All cables enter a motion test table through one removable panel in the side of a painted steel pedestal. The panel lies in a recess 165.2 × 197.2 mm and 3 mm deep, with 5.6 mm corners, round an opening of 134 × 166 mm. M3 threads in the ledge sit at x = ±74, y = ±90 from its centre. It carries four round sockets, each with a 36.5 mm square flange, a 28 mm rear body and M3 screws at ±14.7 mm. Their mating plugs are 38 mm across and are turned by hand. The panel must be earthed and lie flush. Twenty are made yearly for indoor use.

A flat plate is enough here, so the panel is laser-cut from 3 mm aluminium 5052-H32, which fills the recess depth exactly. At 164 × 196 mm with 5 mm corners it leaves an even 0.6 mm seam. Four countersunk M3 screws keep the face flush.

The sockets stand in a square, 84 mm apart both ways. That leaves 46 mm between 38 mm plugs, enough for fingers round a coupling ring. Every flange stays inside the outline of the opening behind. The cut-outs are 29.5 mm for the 28 mm bodies. The socket screws go into threads in the panel itself, six turns in 3 mm, so no loose nuts are needed behind.

A 4 mm hole midway between the sockets takes a pressed-in earth stud. The back is masked when the panel is painted, so the earth lug meets bare metal.

CAD program (build123d, mm):

```python
"""Connector panel."""

from collections import namedtuple
from functools import cache
from build123d import *

Thread = namedtuple("Thread", "pitch clear counterbore")
METRIC = {3: Thread(0.5, 3.4, 6.5), 4: Thread(0.7, 4.5, 8), 5: Thread(0.8, 5.5, 10), 6: Thread(1, 6.6, 11), 8: Thread(1.25, 9, 15),
          10: Thread(1.5, 11, 18), 12: Thread(1.75, 13.5, 20), 16: Thread(2, 17.5, 26)}
SINK = 2.24  # ISO 10642 head, in diameters


def corners(x, y, centre=(0, 0)):
    return [(centre[0] + i * x, centre[1] + j * y) for i, j in ((1, 1), (-1, 1), (-1, -1), (1, -1))]


HATCH_W = 164
HATCH_H = 196
HATCH_T = 3
HATCH_R = 5
HATCH_SCREWS = corners(74, 90)
PANEL_SOCKETS = corners(42, 42, (0, -8))
PANEL_STUD = (0, -8)
SOCKET_HOLE = 29.5
SOCKET_SCREWS = corners(14.7, 14.7)
DOWN = (Align.CENTER, Align.CENTER, Align.MAX)


def face_at(z, below=False):
    """A work plane at that height; holes go into the piece under it, or over it for a face that looks down."""
    return Plane((0, 0, z), (1, 0, 0), (0, 0, -1 if below else 1))


def on(plane, points):
    """Places on a work plane; on a level one, the points keep the piece's own x and y."""
    flip = -1 if plane.z_dir.Z < -0.99 else 1
    return [plane.location * Pos(x, flip * y) for x, y in points]


def holes(plane, points, d, depth):
    with Locations(*on(plane, points)):
        Cylinder(d / 2, depth, align=DOWN, mode=Mode.SUBTRACT)


def countersunk(plane, points, d, depth):
    holes(plane, points, METRIC[d].clear, depth)
    with Locations(*on(plane, points)):
        Cone(d / 2, SINK * d / 2, (SINK - 1) * d / 2, align=DOWN, mode=Mode.SUBTRACT)


@cache
def make_hatch():
    with BuildPart() as part:
        with BuildSketch():
            RectangleRounded(HATCH_W, HATCH_H, HATCH_R)
        extrude(amount=HATCH_T)
        countersunk(face_at(HATCH_T), HATCH_SCREWS, 3, HATCH_T)
    return part.part


def socket_screws(centres):
    return [(x + u, y + v) for x, y in centres for u, v in SOCKET_SCREWS]


@cache
def make_connector_panel():
    with BuildPart() as part:
        add(make_hatch())
        holes(face_at(HATCH_T), PANEL_SOCKETS, SOCKET_HOLE, HATCH_T)
        holes(face_at(HATCH_T), socket_screws(PANEL_SOCKETS), 3, HATCH_T)
        holes(face_at(HATCH_T), [PANEL_STUD], 4, HATCH_T)
    return part.part


result = make_connector_panel()
```
